Datum: middle of the face's bottom edge; x sideways, y back, z up, in mm.

- Job: the face of a 1U rack panel (pitch 44.45, width 482.6). Four M6 rack screws on 465.1 x 31.75 carry everything; the body passes a 450 opening.
- Three socket rows, each 135.6 x 12.9, enter from behind at x = 0 and ±141.3, z = 23.05.
- A tray rests on it at z = 1.5, with 3.2 holes at (±70.65, 12), (±210.5, 22) and (±210.5, 48). Its cheeks, outside at x = ±219.2, have M3 slots against the face's back at x = ±212.7, z = 34.5. From y = 72.5 it widens to ±221.
- A sliding cover, 442 wide, presses up at z = 42.15, y = 8, out to x = ±193.5, and earths there. Its side edges run at z = 30 to y = 28.5, fall at 45° to z = 13.5, then run level.
- Load: 50 N down on the tray at y = 101.
- Indoors; 50,000 a year.

The plate must hold a loaded tray behind a thin face, so I fold the supports from the same sheet: 1.5 mm DC01 steel, blanked in a die, folded and powder coated, with bare earth faces.

At 43.65 mm high it leaves 0.8 mm in the rack pitch. The windows are 136.6 x 13.9 mm, 0.5 mm clear of the sockets all round.

The top flange is 13 mm deep and its underside meets the cover at 42.15 mm. Below, a 20 mm flange and two side ledges, reaching 72 mm back, carry the tray. Their rivet holes are countersunk from underneath, so nothing projects into the next rack position. The wings follow the cover's edge, with a 0.7 mm seam along the slope.

The cables' moment is 50 x 101 = 5,050 N·mm. Two M3 studs, 33 mm above the ledges, take 5,050 / 33 / 2 = 77 N each.

Notches 1.5 mm wide end the top and bottom folds, so that the sheet does not tear there.

The model, in FreeCAD:

```python
"""Front plate."""

import math

import FreeCAD as App
import Part
from FreeCAD import Vector

PANEL_W, PANEL_H, PANEL_T, PANEL_R, CORNER_R = 482.6, 43.65, 1.5, 1.0, 1.5
RACK_X, RACK_Z, SLOT_L, SLOT_W = 465.1, 31.75, 11.5, 6.8
BANK_PITCH = 141.3
WINDOW_W, WINDOW_H, WINDOW_Z = 136.6, 13.9, 23.05
FLANGE_X, FLANGE_Y = 209.5, 13.0
RELIEF_W, RELIEF_H, RELIEF_R = 1.5, 3.25, 0.7  # notches at the ends of the folds
BODY_X = 221.0
WING_FRONT, WING_REAR, WING_H, SLOPE_Y = 4.5, 72.0, 30.0, 27.5
LEDGE_X, LEDGE_Y, FOLD_X = 203.0, 20.0, 216.0  # ledges under the tray
RIVET_HOLE = 3.2
RIVET_HEAD = 6.0
RIVET_CONE = 120.0
RIVET_X = 210.5
RIVET_YS = (22.0, 48.0)
SILL_RIVET_Y = 12.0  # two more tie the tray's floor to the bottom flange
STUD_X = 212.7
STUD_Z = 34.5
EDGE_R = 1.0
SHELF_Z = 13.5
M3 = 3.0
BANK_XS = [i * BANK_PITCH for i in (-1, 0, 1)]
RIVETS = [(side * x, y) for side in (-1, 1) for x, y in [(BANK_PITCH / 2, SILL_RIVET_Y), *[(RIVET_X, y) for y in RIVET_YS]]]
STUD_XS = [-STUD_X, STUD_X]
SLOPE_END = SLOPE_Y + WING_H - SHELF_Z
FACE = [(FLANGE_X, PANEL_H - PANEL_T - PANEL_R), (FLANGE_X, PANEL_H - RELIEF_H, RELIEF_R),
        (FLANGE_X + RELIEF_W, PANEL_H - RELIEF_H, RELIEF_R), (FLANGE_X + RELIEF_W, PANEL_H, RELIEF_R),
        (PANEL_W / 2, PANEL_H, CORNER_R), (PANEL_W / 2, 0, CORNER_R), (FOLD_X + RELIEF_W, 0, RELIEF_R),
        (FOLD_X + RELIEF_W, RELIEF_H, RELIEF_R), (FOLD_X, RELIEF_H, RELIEF_R), (FOLD_X, PANEL_T + PANEL_R)]
WING = [(WING_FRONT, RELIEF_H), (WING_FRONT, WING_H, EDGE_R), (SLOPE_Y, WING_H, EDGE_R),
        (SLOPE_END, SHELF_Z, EDGE_R), (WING_REAR, SHELF_Z, EDGE_R), (WING_REAR, RELIEF_H)]
X, Y, Z = Vector(1, 0, 0), Vector(0, 1, 0), Vector(0, 0, 1)


def mirrored(half):
    """The same corners on the other side of u = 0, in the opposite order."""
    return [(-u, *rest) for u, *rest in reversed(half)]


def outline(corners, u_axis, origin=Vector(0, 0, 0)):
    """Upright face of a polygon with rounded corners; v runs along z."""
    points = [origin + u_axis * c[0] + Z * c[1] for c in corners]
    edges = []
    ends = []
    for i, (u, v, *radius) in enumerate(corners):
        point = points[i]
        if radius:
            r = radius[0]
            back = (points[i - 1] - point).normalize()
            ahead = (points[(i + 1) % len(points)] - point).normalize()
            half_angle = back.getAngle(ahead) / 2
            setback = r / math.tan(half_angle)
            start, end = point + back * setback, point + ahead * setback
            middle = point + (back + ahead).normalize() * (r / math.sin(half_angle) - r)
            edges.append(Part.Arc(start, middle, end).toShape())
            ends += [start, end]
        else:
            ends += [point, point]
    for start, end in zip(ends[1::2], ends[2::2] + ends[:1]):
        edges.append(Part.LineSegment(start, end).toShape())
    return Part.Face(Part.Wire(Part.sortEdges(edges)[0]))


def folded(corner, u_end, v_end, thickness, radius):
    """Section of folded sheet, from its outer corner, the ends of its two legs and inside radius."""
    u, v = corner
    u_in = u + math.copysign(thickness, u_end - u)
    v_in = v + math.copysign(thickness, v_end - v)
    return [(u, v_end), (u, v, radius + thickness), (u_end, v),
            (u_end, v_in), (u_in, v_in, radius), (u_in, v_end)]


def slot(x, z):
    """Rack slot through the panel, centred on (x, z)."""
    a, r = (SLOT_L - SLOT_W) / 2, SLOT_W / 2
    wire = Part.Wire([
        Part.LineSegment(Vector(x - a, 0, z - r), Vector(x + a, 0, z - r)).toShape(),
        Part.Arc(Vector(x + a, 0, z - r), Vector(x + a + r, 0, z), Vector(x + a, 0, z + r)).toShape(),
        Part.LineSegment(Vector(x + a, 0, z + r), Vector(x - a, 0, z + r)).toShape(),
        Part.Arc(Vector(x - a, 0, z + r), Vector(x - a - r, 0, z), Vector(x - a, 0, z - r)).toShape(),
    ])
    return Part.Face(wire).extrude(Y * PANEL_T)


def window(x):
    """Window through the panel, centred on x."""
    u, v = WINDOW_W / 2, WINDOW_H / 2
    corners = [(x + i * u, WINDOW_Z + j * v, EDGE_R) for i, j in [(-1, -1), (1, -1), (1, 1), (-1, 1)]]
    return outline(corners, X).extrude(Y * PANEL_T)


panel = outline(FACE + mirrored(FACE), X).extrude(Y * PANEL_T)
slots = [slot(i * RACK_X / 2, PANEL_H / 2 + j * RACK_Z / 2) for i in (-1, 1) for j in (-1, 1)]
windows = [window(x) for x in BANK_XS]
studs = [Part.makeCylinder(M3 / 2, PANEL_T, Vector(x, 0, STUD_Z), Y) for x in STUD_XS]
panel = panel.cut(slots + windows + studs)

top_flange = outline(
    folded((0, PANEL_H), FLANGE_Y, PANEL_H - RELIEF_H, PANEL_T, PANEL_R), Y, X * -FLANGE_X
).extrude(X * (2 * FLANGE_X))
bottom_flange = outline(
    folded((0, 0), LEDGE_Y, RELIEF_H, PANEL_T, PANEL_R), Y, X * -FOLD_X
).extrude(X * (2 * FOLD_X))

# side ledge
ledge = outline(
    folded((BODY_X, 0), LEDGE_X, RELIEF_H, PANEL_T, PANEL_R), X, Y * WING_FRONT
).extrude(Y * (WING_REAR - WING_FRONT))
wing = outline(WING, Y, X * (BODY_X - PANEL_T)).extrude(X * PANEL_T)
side = ledge.fuse(wing).removeSplitter()

part = panel.multiFuse([top_flange, bottom_flange, side, side.mirror(Vector(0, 0, 0), X)]).removeSplitter()
ledge_corners = [
    e for e in part.Edges
    if abs(abs(e.CenterOfMass.x) - LEDGE_X) < 0.01 and abs(e.tangentAt(e.FirstParameter).z) > 0.99
]
part = part.makeFillet(3 * EDGE_R, ledge_corners)

# rivet holes, countersunk from below
cone_h = RIVET_HEAD / 2 / math.tan(math.radians(RIVET_CONE / 2))
holes = []
for x, y in RIVETS:
    holes.append(Part.makeCylinder(RIVET_HOLE / 2, PANEL_T, Vector(x, y, 0)))
    holes.append(Part.makeCone(RIVET_HEAD / 2, 0, cone_h, Vector(x, y, 0)))
result = part.cut(holes)
Part.show(result)
```
